Design the slide that links a lifting belt and one linear rail to the tool plate of a dispensing head. Datum: rail seat (depth, forward), belt line (across, toward the rail), midway between the guide blocks (up), in mm.

- Two blocks at across 28, up ±39; tops at depth 16, M3 on 20 x 25; reference face at across 44.
- Belt grip: seat at depth 20.5, M3 at up ±11, across 3.7; 3 mm dowel between them.
- A 22 mm pulley, reaching depth 19.4, passes behind the slide.
- Housing centred at across 12: mouth 84 wide, depth 23 to 31. Cover ahead of it: 80 wide, depth 46 to 54.
- Tool plate: back at depth 57; M5 at across -36 and 60, up -11.5 and 23.5; 4 mm dowels at up 6.
- Home flag: M3 on the upper end, across 22 and 34, depth 22.
- Buffers, 10 mm, meet the ends at across -20, depth 22; length at most 115.
- Load 55 N at depth 111; belt pull 126 N.
- Yearly: 300.

The load has to get from inside a housing, round a fixed cover, to a plate in front. I mill the slide in one piece from 6061 plate, block side first, then the front.

The body is 110 long, 82 wide and 12 thick, which leaves 1 mm each side in the mouth. A 1.5 mm shoulder lies against the blocks' reference faces and sets the slide parallel to the rail. A channel 23.2 wide clears the pulley by 0.6 mm each side, and the belt grip hangs from its middle.

Two cheeks, 62 long, come forward through the mouth, turn outward behind the cover and go on to the tool plate. They pass the cover with 2 mm behind and beside it. The load hangs 54 mm ahead of the plate's back, so the screw rows, 35 mm apart, see 55 x 54 / 35 = 85 N. Dowels carry the alignment.

The part in CadQuery (millimetres):

```python
"""Z slide, drawn on its back from the brief's datum: x is up, y across toward the rail, z depth forward."""

import cadquery as cq

BED = 10
SEAT_DEEP = 1
GAUGE = 28
BED_BACK = SEAT_DEEP - BED
BLOCK_W = 32
BLOCK_TOP = 16
BLOCK_HOLES = (20, 25)
BLOCK_AT = 39
CARRIAGE_L, CHANNEL_W, CHANNEL_TOP, PLATE_TOP, SCREW_SEAT, SHOULDER_H = 110, 23.2, 23.5, 28, 20.5, 1.5
GRIP_L = 37.6
GRIP_V = 3.7
GRIP_SEAT = 22
FLAG_SCREW_W = 22
FLAG_PITCH = 12
HOUSING_D = 40
HOUSING_Y = 206
Z_OFF = 12  # the Z belt runs to the right of the housing's middle
SLIDE_W, Z_CHEEK_L, Z_CHEEK_IN = 82, 62, 32
Z_CHEEK_UP = 6  # the cheeks stand above the slide's middle, so that the lower buffer is met with the needle 4 over the table
PLATE_T = 12
PLATE_Y = 128
PLATE_SCREW_X = 48
PLATE_PITCH = 35
COARSE = {3: 0.5, 5: 0.8}
CLEARANCE = {3: 3.4}
COUNTERBORE = {3: 6}
DOWEL_L, DOWEL_FIT = {4: 10}, 0.02  # a dowel stands half in each piece: tight in one, free in the other
DOWEL_LEAD = 0.3

SHOULDER_V, SHOULDER_LOW = GAUGE + BLOCK_W / 2, BLOCK_TOP - SHOULDER_H  # the slide lies against its blocks' reference faces
PLATE_BACK = PLATE_Y + PLATE_T
WING_LOW, WING_HIGH, Z_CHEEK_TOP = BED_BACK + HOUSING_D + 1, 44, HOUSING_Y + BED_BACK - PLATE_BACK


def both(*values):
    return [way * value for value in values for way in (-1, 1)]


def tapped(body, plane, m, depth, spots):
    pitch = COARSE[m]
    return body.copyWorkplane(plane).pushPoints(spots).cboreHole(m - pitch, m, depth, depth + 2 * pitch)


def dowelled(body, plane, d, spots, depth=None):
    return body.copyWorkplane(plane).pushPoints(spots).cskHole(d, d + 2 * DOWEL_LEAD, 90, depth)


slide = (
    cq.Workplane("XY", origin=(0, Z_OFF, BLOCK_TOP))
    .box(CARRIAGE_L, SLIDE_W, PLATE_TOP - BLOCK_TOP, centered=(True, True, False))
)
shoulder = (
    cq.Workplane("XY", origin=(0, SHOULDER_V, SHOULDER_LOW))
    .box(CARRIAGE_L, Z_OFF + SLIDE_W / 2 - SHOULDER_V, SHOULDER_H, centered=(True, False, False))
)
slide = slide.union(shoulder)

cheek = [
    (Z_CHEEK_IN, PLATE_TOP),
    (SLIDE_W / 2, PLATE_TOP),
    (SLIDE_W / 2, WING_LOW),
    (PLATE_SCREW_X + 6, WING_LOW),
    (PLATE_SCREW_X + 6, Z_CHEEK_TOP),
    (PLATE_SCREW_X - 6, Z_CHEEK_TOP),
    (PLATE_SCREW_X - 6, WING_HIGH),
    (Z_CHEEK_IN, WING_HIGH),
]
for way in (-1, 1):
    slide = slide.union(
        cq.Workplane("YZ", origin=(Z_CHEEK_UP, 0, 0))
        .polyline([(Z_OFF + way * v, w) for v, w in cheek])
        .close()
        .extrude(Z_CHEEK_L / 2, both=True)
    )

# The belt and the pulley pass behind the slide here; the belt's grip hangs from the pad in the middle.
channel = (
    cq.Workplane("XY", origin=(0, 0, BLOCK_TOP))
    .rect(2 * CARRIAGE_L, CHANNEL_W)
    .extrude(SCREW_SEAT - BLOCK_TOP)
)
channel_ends = (
    cq.Workplane("XY", origin=(0, 0, SCREW_SEAT))
    .pushPoints([(u, 0) for u in both(GRIP_L / 2 + CARRIAGE_L / 4)])
    .rect(CARRIAGE_L / 2, CHANNEL_W)
    .extrude(CHANNEL_TOP - SCREW_SEAT)
    .edges("|Z")
    .fillet(5.5)
)
slide = slide.cut(channel).cut(channel_ends)

# Screws into the rail's blocks and the belt's grip
front = cq.Workplane("XY", origin=(0, 0, PLATE_TOP))
block_spots = [
    (u + du, GAUGE + dv)
    for u in both(BLOCK_AT)
    for du in both(BLOCK_HOLES[0] / 2)
    for dv in both(BLOCK_HOLES[1] / 2)
]
slide = (
    slide.copyWorkplane(front)
    .pushPoints(block_spots)
    .cboreHole(CLEARANCE[3], COUNTERBORE[3], PLATE_TOP - SCREW_SEAT)
    .copyWorkplane(front)
    .pushPoints([(u, GRIP_V) for u in both(11)])
    .cboreHole(CLEARANCE[3], COUNTERBORE[3], PLATE_TOP - GRIP_SEAT)
)

# The grip's dowel, entered from the back
pad = cq.Workplane(cq.Plane(origin=(0, GRIP_V, SCREW_SEAT), xDir=(1, 0, 0), normal=(0, 0, -1)))
slide = dowelled(slide, pad, 3 + DOWEL_FIT, [(0, 0)])

# The flag's screws
end = cq.Workplane("YZ", origin=(CARRIAGE_L / 2, 0, 0))
slide = tapped(slide, end, 3, 6, [(GAUGE + v, FLAG_SCREW_W) for v in both(FLAG_PITCH / 2)])

# The plate's screws and dowels
cheek_top = cq.Workplane("XY", origin=(Z_CHEEK_UP, Z_OFF, Z_CHEEK_TOP))
plate_spots = [(u, v) for u in both(PLATE_PITCH / 2) for v in both(PLATE_SCREW_X)]
plate_dowels = [(0, v) for v in both(PLATE_SCREW_X)]
slide = tapped(slide, cheek_top, 5, 11, plate_spots)
slide = dowelled(slide, cheek_top, 4 - DOWEL_FIT, plate_dowels, DOWEL_L[4] / 2 + 1.5)

result = slide
```
